- What it is: the rear wall of a small drawer for stamps and pens, inside a desk's pigeonholes.
- The drawer runs in a bay 177.5 mm wide, 60 high and 170 deep, and fills its depth.
- Its side walls are 8 mm thick and as high as this piece.
- Its bottom is a 4 mm sheet with its underside 5 mm above the drawer's lower edge. The sheet must be held on all four sides.
- Shut, this wall meets the cabinet's back and stops the drawer, with about 10 N of contents behind it.
- It is out of sight. The air goes from dry to damp over the year, and the drawer may not jam.
- 240 a year.

Nothing here is loaded, so the joint and the running fit decide. The piece is teak, 176.5 x 59.2 x 10 mm, with the grain along its length. That leaves 0.5 mm each side and 0.8 mm above; at 0.7% its height grows only 0.4 mm.

Each end has a rebate 8 mm wide and 6 deep on the inner face. The side wall drops into it, and a 4 mm lap covers its end. The rebate gives two glue faces, squares the drawer, and takes one pass over a cutter. When the drawer is pushed home, the lap bears on the end of the side wall as well as on the glue.

A groove 4.2 mm wide and 3 deep holds the bottom. It runs right through, since the side walls hide its ends. The wood stays bare, which suits the glue and saves a finishing step nobody would see.

The model, in FreeCAD:

```python
"""Inner drawer back."""

import FreeCAD as App
import Part
from FreeCAD import Vector

WIDTH = 796
PLAY, HEADROOM = 0.5, 0.8  # beside what slides or floats; over it
FIT = 0.2
SIDE_T = 20
SIDE_IN = 2
DESK_W = WIDTH - 2 * (SIDE_IN + SIDE_T)
NEST_W = DESK_W - 2
NEST_T = 8
NEST_BAY = 60
NEST_PITCH = (NEST_W - NEST_T) / 4
TILL_W, TILL_H = NEST_PITCH - NEST_T - 2 * PLAY, NEST_BAY - HEADROOM
TILL_END_T, TILL_SIDE_T, TILL_LAP, TILL_GROOVE = 10, 8, 4, 3
TILL_BOTTOM_T = 4
TILL_BOTTOM_Z = 7
SIDES = (-1, 1)

back = Part.makeBox(TILL_W, TILL_H, TILL_END_T, Vector(-TILL_W / 2, 0, -TILL_END_T))

groove_w = TILL_BOTTOM_T + FIT
groove = Part.makeBox(
    TILL_W,
    groove_w,
    TILL_GROOVE,
    Vector(-TILL_W / 2, TILL_BOTTOM_Z - groove_w / 2, -TILL_END_T),
)
rebates = [
    Part.makeBox(
        TILL_SIDE_T,
        TILL_H,
        TILL_END_T - TILL_LAP,
        Vector(s * (TILL_W - TILL_SIDE_T) / 2 - TILL_SIDE_T / 2, 0, -TILL_END_T),
    )
    for s in SIDES
]

back = back.cut(groove)
for rebate in rebates:
    back = back.cut(rebate)

result = back.removeSplitter()
Part.show(result)
```
